The deck ties two gearmotors and a lift tower to four linear blocks on a slab loader's carriage, in wet quartz dust, 30 a year; ribs below carry the tower's 11.7 kN, and an 8 mm skirt bent to 10 mm inside radius edges the nose from below. With x from its left edge and y from its middle, 100 by 90 mm risers stand below at x 85 and 710, y ±415, their 16 mm screw heads on 52 by 72; the mast fills x 95–245, y ±225, two cheeks y ±228–253 up to x 390, a plate between them x 319–339. The lift gearbox has M12 at x 423 and 598, y 38 and 202, sliding 6 along x; the travel gearbox, 190 square, has a 100 hub at (840, 258) and M12 at ±38, ±76, sliding 3 along y; small units take M6 at (24, −380), (24, −290), (560, 300), (625, −340), (755, −340), M10 at (25, ±30), and a 24 cable hole at (365, −150).

Nearly everything on the carriage is located by this one plate, so I cut it in one laser setting from 15 mm S235. The 18 mm holes are drilled and the M6 and M10 threads tapped afterwards.

The main field is 780 × 940 mm and covers the risers. A nose reaches to x 940 under the travel gearbox.

The opening leaves the mast 15 mm at its left and 30 mm at its sides. Two slots run on from it to x 390 for the cheeks, to locate the tower for welding. They are 27 mm wide, from y ±228 to ±255, because rolled 25 mm plate can be over a millimetre thicker and might not go into slots of 25 mm. The cheeks are set against the inner edges. The ribs below are welded in after them, against their outer faces; standing at y ±253 beforehand, they would narrow the way to 25 mm again.

The block screws' heads sit on the risers inside 18 mm holes, so the welded deck is not clamped between them. The gearboxes get slots 15 mm wide: 25.5 long in x to tension the lift's drive chain, 19.5 long in y to set the pinion's mesh. The hub's hole is 106 mm for the same shift.

The model, in CadQuery:

```python
"""Deck. Its left edge lies at x = -730 here, so add 730 for the brief's x; y is the same, and z = 0 is the underside."""

from math import cos, radians
import cadquery as cq

CLEAR = {5: 5.5, 6: 6.6, 8: 9, 10: 11, 12: 13.5, 16: 17.5, 20: 22}  # clearance holes, ISO 273 medium
BEAM_TUBE = (150, 300, 6)
BEAM_Y = 415
BEAM_IN = BEAM_Y - BEAM_TUBE[0] / 2
Z_SEAT = (50, 12)
BED = (44, 2)
SHIM_T = 5  # on each block's mounting face, ground to the gap and slope that the welded carriage leaves: it is too large to be milled
X_BLOCK = (90, 42, 120, 93, 52, 72)
Z_BLOCK = (70, 55, 112, 80, 50, 50)
MODULE = 3
PINION_TEETH = 30
RACK = 30
PINION_R = MODULE * PINION_TEETH / 2
RACK_BACK = BEAM_IN - 10  # the travel rack's back, 10 off the bridge beam to clear the weld of the ledge that carries it
PINION_X = 110
PINION_Y = RACK_BACK - RACK + MODULE - PINION_R
DECK_X0, DECK_X1, DECK_Y, DECK_T, NOSE_X, NOSE_Y = -730, 50, 470, 15, 210, (-260, 380)
SKIRT_T = 8
SKIRT_R = 10
BLOCK_X = (-645, -20)
TRAVEL_BOLTS = (38, 76)
TRAVEL_HUB = 100
LIFT_Y = 120
LIFT_BOLTS_X = (-18, 157)
LIFT_BOLTS_Y = 82
BOX_AT, BOX, BOX_HOLES = (-40, -405), (180, 110, 80), 65
GREASE_AT, GREASE_HOLES, DECK_WAY, DECK_HOLE, DECK_EARTH = (-706, -335), 45, (-365, -150), 24, (-170, 300)
MAST_X = -560
MAST_TUBE = (150, 80, 5)
MAST_FACE = MAST_X + MAST_TUBE[0] / 2
Z_RAIL_X = MAST_FACE + Z_SEAT[1] + BED[1]
GUIDE_X = Z_RAIL_X + Z_BLOCK[1] + SHIM_T
GUIDE_T = 20
CHEEK_Y = 228
CHEEK_T = 25
CHEEK_PLAY = 2  # rolled plate can be over 1 thicker than its nominal size
TAIL_X = -340
CHAIN_20B = (31.75, 19.05, 19.6, 26, 4)
SHAFT_X = -392
SPROCKET_TEETH = 13
DRIVE_SPAN, DRIVE_ANGLE = SPROCKET_TEETH / 2 * CHAIN_20B[0], 60
OUTPUT_X = SHAFT_X + DRIVE_SPAN * cos(radians(DRIVE_ANGLE))
SIDES = (-1, 1)


def corners(x, y):
    """The point and its mirror images."""
    return sorted({(a * x, b * y) for a in SIDES for b in SIDES})


OUTRIGGER_HOLES = (-705, 30)
RISER_HOLES = corners(X_BLOCK[4] / 2, X_BLOCK[5] / 2)
BLOCK_BOLTS = [(x + u, s * BEAM_Y + v) for s in SIDES for x in BLOCK_X for u, v in RISER_HOLES]
LIFT_BOLTS = [(OUTPUT_X + u, LIFT_Y + s * LIFT_BOLTS_Y) for u in LIFT_BOLTS_X for s in SIDES]
NOSE_BOLTS = [(PINION_X + u, PINION_Y + v) for u, v in corners(*TRAVEL_BOLTS)]
BOX_SCREWS = [(BOX_AT[0] + s * BOX_HOLES, BOX_AT[1] + BOX[1] / 2 + 10) for s in SIDES]
GREASE_SCREWS = [(GREASE_AT[0], GREASE_AT[1] + s * GREASE_HOLES) for s in SIDES]
OUTRIGGER_BOLTS = [(OUTRIGGER_HOLES[0], s * OUTRIGGER_HOLES[1]) for s in SIDES]

wide, back = CHEEK_Y + CHEEK_T + CHEEK_PLAY, MAST_X - MAST_TUBE[0] / 2 - 15
half = [(back, wide), (TAIL_X, wide), (TAIL_X, CHEEK_Y), (GUIDE_X + GUIDE_T, CHEEK_Y)]

part = (
    cq.Workplane("XY")
    .polyline([(DECK_X0, -DECK_Y), (DECK_X1, -DECK_Y), (DECK_X1, NOSE_Y[0]), (NOSE_X, NOSE_Y[0]), (NOSE_X, NOSE_Y[1]), (DECK_X1, NOSE_Y[1]),
               (DECK_X1, DECK_Y), (DECK_X0, DECK_Y)])
    .close()
    .extrude(DECK_T)
    .edges("|Z").edges(">X").fillet(SKIRT_R + SKIRT_T)
    .faces(">Z").workplane(origin=(0, 0, DECK_T))
    .polyline(half + [(x, -y) for x, y in half[::-1]]).close().cutThruAll()  # mast opening, with slots for the cheeks
    .pushPoints(LIFT_BOLTS).slot2D(CLEAR[12] + 12, CLEAR[12] + 1.5).cutThruAll()  # tension of the drive chain
    .pushPoints(NOSE_BOLTS).slot2D(CLEAR[12] + 6, CLEAR[12] + 1.5, 90).cutThruAll()  # mesh of the pinion
)
for d, points in {18: BLOCK_BOLTS, TRAVEL_HUB + 6: [(PINION_X, PINION_Y)], 6: [*BOX_SCREWS, *GREASE_SCREWS, DECK_EARTH], 10: OUTRIGGER_BOLTS,
    DECK_HOLE: [DECK_WAY]}.items():
    part = part.pushPoints(points).hole(d)

result = part
```
